Datum: floor and vertical axis; angles from the heading toward the robot's right.

- Encloses the right side of a round robot from 53.5° to 126.5°, beside a drive wheel that reaches 236 mm radius.
- Carried by a steel plate: top at 267 mm, 241 mm radius, M4 threads at 228 mm radius, at 65° and 115°.
- A 3 mm cover disc of 243.4 mm radius lies at 270.5 mm, under the same screws.
- Skirt below: outer radius 249 mm at 70 mm height, leaning in 0.6°. Its top is at 116 mm further than 128 mm ahead of the axis, and at 94 mm from 66 mm ahead. Behind that edge, set back 1.8 mm, a lip stands 4 mm higher.
- A round-topped cover, 24.2 mm wide and up to 241.6 mm high, straddles the 53.5° seam, with 0.4 mm of play all round.
- A scanner looks out at 290 mm; stay below 280 mm.
- Kicks, wet cleaning. 1,000 a year.

This shell hangs from its top. An inward ledge, 3.5 mm thick and reaching in to 219 mm radius, fills the space between plate and cover disc, and two screws clamp all three. The lower edge can then stay clear of the skirt, by 0.6 mm in height and 0.3 mm radially, so kicks and heat don't jam the parts together.

It is moulded in ABS with a 3 mm wall, continuing the skirt's 0.6° lean as draft. A slide forms the outer face. The sprue stands on the ledge, out of sight under the disc, and is drilled off, which leaves a 6 mm hole.

At the bottom the inner side is cut back, so that a 1.5 mm lip hangs outside the skirt's lip and hides the gap. The front end has half of the seam cover's round-topped notch. The rim ends at 275 mm with a 2 mm radius, 15 mm under the scanner's line of sight.

CAD program (OpenSCAD, mm):

```openscad
// Right lower shell. The heading is -Y and the robot's left is +X: angles here run toward the left, and the left shell is drawn, then mirrored.

$fn = 96;
DRUM_FN = 360;  // facets round the large radii
eps = 0.01;

WALL = 3.0;
DRAFT = 0.6;
SLOPE = tan(DRAFT);
SEAM = 0.3;
BASE_Z = 85.0;
MID_Z = 263.0;
PLATE_T = 4.0;
MID_TOP = MID_Z + PLATE_T;
SKIRT_R = 249.0;
SKIRT_Z = 70.0;
SKIRT_FRONT_TOP = 116.0;
SKIRT_REAR_TOP = 94.0;
STEP_Y0 = -128.0;
STEP_Y1 = -66.0;
// half lap of skirt and shell; the shells hang clear of the skirt
LAP = 4.0;
LAP_DEPTH = 1.8;
LAP_GAP = 0.6;
SHELL_TOP = 275.0;
SEAM_AZ = 53.5;
REAR_SEAM_AZ = 180 - SEAM_AZ;
SEAM_GAP_AZ = SEAM / SKIRT_R * 180 / PI;
LEDGE_R = 219.0;
LEDGE_T = 3.5;
LINER_SCREW_R = 228.0;
LINER_SCREW_AZS = [-40, 40, 65, 115, 245, 295];  // two each for the front and side shells
LINER_Z = MID_TOP + LEDGE_T;
COVER_W = 25.0;
COVER_TOP = 242.0;
GATE_HOLE_D = 6.0;  // drilled where the sprue stood

drilled = true;

// The point az degrees round from the heading, toward +X.
function polar(az, r, z = 0) = [r * sin(az), -r * cos(az), z];

function drum_r(z, depth = 0) = SKIRT_R - (z - SKIRT_Z) * SLOPE - depth;

// The arc of radius r that rounds corner b between its neighbours a and c.
function rounded(a, b, c, r, steps = 12) =
    let (
        u = (a - b) / norm(a - b),
        v = (c - b) / norm(c - b),
        half = acos(u * v) / 2,
        centre = b + (u + v) / norm(u + v) * r / sin(half),
        p = b + u * r / tan(half) - centre,
        q = b + v * r / tan(half) - centre,
        from = atan2(p[1], p[0]),
        sweep = (atan2(q[1], q[0]) - from + 540) % 360 - 180
    )
    [for (i = [0 : steps]) let (t = from + sweep * i / steps) centre + r * [cos(t), sin(t)]];

// All that lies deeper than depth under the skin of skirt and lower shell.
module drum(depth) {
    translate([0, 0, 40])
        cylinder(h = 260, r1 = drum_r(40, depth), r2 = drum_r(300, depth), $fn = DRUM_FN);
}

// All that lies under the skirt's stepped top edge, lifted by lift.
module under_waist(lift) {
    high = SKIRT_FRONT_TOP + lift;
    low = SKIRT_REAR_TOP + lift;
    front = [-320, high];
    step_top = [STEP_Y0 + 10, high];
    step_foot = [STEP_Y1 - 10, low];
    rear = [320, low];
    rotate([90, 0, 90])
        linear_extrude(640, center = true)
            polygon(concat(
                [[-320, 0], front],
                rounded(front, step_top, step_foot, 35),
                rounded(step_top, step_foot, rear, 35),
                [rear, [320, 0]]
            ));
}

// The seam cover's round-topped outline, as a bar along the heading.
module cover_slot() {
    translate([0, -225, 0])
        rotate([90, 0, 0])
            linear_extrude(90)
                hull()
                    for (z = [COVER_TOP - 200 + COVER_W / 2, COVER_TOP - COVER_W / 2])
                        translate([0, z]) circle(d = COVER_W);
}

// What the skirt takes from the shells' lower edge.
module lap_room() {
    intersection() {
        under_waist(LAP + LAP_GAP);
        drum(LAP_DEPTH - SEAM);
    }
    under_waist(LAP_GAP);
}

// A half section of the wall, its rim and its ledge.
module shell_section() {
    rim = drum_r(SHELL_TOP);
    outer_foot = [drum_r(BASE_Z), BASE_Z];
    rim_outer = [rim, SHELL_TOP];
    rim_inner = [rim - 2.9, SHELL_TOP];
    ledge_edge = [LEDGE_R - 0.1, MID_TOP];
    ledge_root = [drum_r(MID_TOP, WALL), MID_TOP];
    inner_foot = [drum_r(BASE_Z, WALL), BASE_Z];
    polygon(concat(
        [outer_foot],
        rounded(outer_foot, rim_outer, rim_inner, 2),
        [rim_inner, [rim - 3.1, LINER_Z], [LEDGE_R, LINER_Z], ledge_edge],
        rounded(ledge_edge, ledge_root, inner_foot, 1),
        [inner_foot]
    ));
}

// A hole through the ledge.
module ledge_hole(az, d) {
    translate(polar(az, LINER_SCREW_R, MID_TOP - eps))
        cylinder(h = LEDGE_T + 2 * eps, d = d);
}

// An arc of the lower wall with its rounded rim and the ledge that lies on the middle plate, under the liner.
module lower_shell(start, arc, drilled) {
    difference() {
        rotate([0, 0, start + SEAM_GAP_AZ - 90])
            rotate_extrude(angle = arc - 2 * SEAM_GAP_AZ, $fn = DRUM_FN)
                shell_section();
        lap_room();
        for (az = [-SEAM_AZ, SEAM_AZ])
            rotate([0, 0, az]) cover_slot();
        for (az = LINER_SCREW_AZS)
            ledge_hole(az, 4.5);
        if (drilled)
            ledge_hole(start + arc / 2, GATE_HOLE_D);
    }
}

module left_lower_shell(drilled = true) {
    lower_shell(SEAM_AZ, REAR_SEAM_AZ - SEAM_AZ, drilled);
}

mirror([1, 0, 0]) left_lower_shell(drilled);
```
